Inside a rack-mounted supply, a 104 x 136 mm circuit board carries six outputs of 1,000 V peak. With the case's top cover off, a guard over the board must stop fingers reaching it from above, and the board must stay visible for inspection.

The datum is the board's centre, with x along its 104 mm width and y toward the back of the unit. Six nylon posts rise 35 mm from the board at x ±46 and y -62, 8 and 62, and end in M3 studs. Earthed heat sinks stand at x -61 and x 62, taller than the posts. The top cover is 20 mm above the post tops.

Six insulated output leads run along y beneath the guard and must hang from it at x 0, y 35. They are its only steady load. The room is at 10 to 40 °C, clean and dry. Plan for 300 a year.

The posts already set the height, so the guard can be a flat sheet. I chose 1 mm clear polycarbonate of V-0 flame rating: it insulates, and the board can be seen through it. A steel-rule die cuts outline, holes and slots in one stroke, a cheap tool for 300 a year.

The outline repeats the board's 104 x 136 mm, so it covers the board to its edges. It leaves 9 and 10 mm to the heat sinks. The corners are rounded to 2 mm. Six 3.2 mm holes drop over the M3 studs, with their centres 6 mm from the nearest edges.

Two slots of 5 x 2 mm at x ±4, y 35 leave a 6 mm web between them. A cable tie passes down through both slots and round the leads, so they hang from the web without a separate clip. The slots' long sides lie along y, as the tie's width does when it circles leads running that way.

The model, in OpenSCAD:

```openscad
// Barrier.

$fn = 96;

HANDS = [-1, 1];
BOARD_HOLE = 3.2;
BOARD_CORNER = 2;
BARRIER_T = 1;
OUTPUT_SIZE = [104, 136];
OUTPUT_HOLES = [for (x = [-46, 46], y = [-62, 8, 62]) [x, y]];
TIE_SLOT = [5, 2];
BARRIER_TIE_Y = 35;
BARRIER_WEB = 6;
TIE_SLOTS = [for (s = HANDS) [s * (BARRIER_WEB + TIE_SLOT[1]) / 2, BARRIER_TIE_Y]];

module rounded_rectangle(size, r) {
    offset(r = r)
        square([size[0] - 2 * r, size[1] - 2 * r], center = true);
}

// size: overall length along x, width along y
module slot_overall(size) {
    hull()
        for (s = HANDS)
            translate([s * (size[0] - size[1]) / 2, 0])
                circle(d = size[1]);
}

module sheet(size, holes, t, slots, slot) {
    linear_extrude(height = t)
        difference() {
            rounded_rectangle(size, BOARD_CORNER);
            for (p = holes)
                translate(p)
                    circle(d = BOARD_HOLE);
            for (p = slots)
                translate(p)
                    rotate(90)
                        slot_overall(slot);
        }
}

sheet(OUTPUT_SIZE, OUTPUT_HOLES, BARRIER_T, TIE_SLOTS, TIE_SLOT);
```
